During a relay of up to an hour, a spacecraft's radio and amplifiers turn 32 W into heat. Your part stands between them and the floor, carries both stacks and passes their heat down.

Datum: midway between the front two floor screws, on the floor; x across, y aft.
- Floor: M3 screws from below at x = ±25, y = 0, 65 and 130, reaching 6.5 mm up.
- Radio: 80 x 104 footprint, y = -19 to 85; M3 screws at x = ±35.5, y = -14.5 and 80.5, reaching 5.5 mm down.
- Amplifiers: 76 x 44 footprint, y = 103 to 147; M3 screws at x = ±33.5, y = 107.5 and 142.5, reaching 4.5 mm down.

Free room is x = -41 to 42.5 and y = -20 to 155; coaxial lines cross just in front of it. Height is 17 mm at most, or the radio meets the deck. It works in vacuum, so heat leaves almost only by contact. Two a year.

Without air, and with little radiated by bare metal, heat crosses almost only where metal touches metal, so this is a solid plate with flat faces and no pockets. It is milled from 6061, which conducts well, and left bare.

At 80 x 166 mm it lies under the whole of both stacks and gives 133 cm² of contact with the floor. Its 15.5 mm thickness uses the free height but for 1.5 mm. The plate weighs 0.56 kg and stores about 500 J/K, so 32 W alone would warm it by nearly 4 K a minute. It evens out the start of a relay; over an hour the floor must take the heat away.

The M3 threads are blind, 6.5 mm deep on top and 7.5 mm below, deeper than the screws reach. Six screws below, in three pairs, press the long plate down along its length. The corners have a 3 mm radius.

The model, in CadQuery:

```python
"""Radiator plate. Takes up the radio's heat during a relay and leads it into the floor.

The origin is the middle of the plate's underside, 64 mm aft of the brief's datum.
The constants ending in _AT and SPREADER_SCREWS count from the spacecraft's middle, where that datum is at (55, 15).
"""

import cadquery as cq

UP = 1
DOWN = -1
SIDES = (-1, 1)
PITCH = {1.6: 0.35, 2: 0.4, 2.5: 0.45, 3: 0.5, 5: 0.8}
RADIO = (80, 104, 11.2)
RADIO_AT = (55, 48)
AMPLIFIER = (76, 44, 16)
AMPLIFIER_AT = (55, 140)
SPREADER, SPREADER_AT = (80, 166, 15.5), (55, 79)
SPREADER_SCREWS = [(SPREADER_AT[0] + s * 25, y) for s in (-1, 1) for y in (15, 80, 145)]
TRAY_POST = 9


def corners(x, y):
    return [(s * x, t * y) for s in SIDES for t in SIDES]


def shifted(points, by):
    return [(u + by[0], v + by[1]) for u, v in points]


def holes(points, z, way, d, depth):
    """Holes into the face at height z that looks toward way."""
    return cq.Workplane("XY", origin=(0, 0, z)).pushPoints(points).circle(d / 2).extrude(-way * depth)


def tapped(body, points, z, way, size, depth):
    body = body.cut(holes(points, z, way, size, depth))
    return body.cut(holes(points, z, way, size - PITCH[size], depth + 2 * PITCH[size]))


def stack_screws(tray, at):
    return shifted(corners((tray[0] - TRAY_POST) / 2, (tray[1] - TRAY_POST) / 2), at)


plate = cq.Workplane("XY").box(*SPREADER, centered=(True, True, False)).edges("|Z").fillet(3)
middle = (-SPREADER_AT[0], -SPREADER_AT[1])
tray_screws = stack_screws(RADIO, RADIO_AT) + stack_screws(AMPLIFIER, AMPLIFIER_AT)
plate = tapped(plate, shifted(tray_screws, middle), SPREADER[2], UP, 3, 6.5)
plate = tapped(plate, shifted(SPREADER_SCREWS, middle), 0, DOWN, 3, 7.5)

result = plate
```
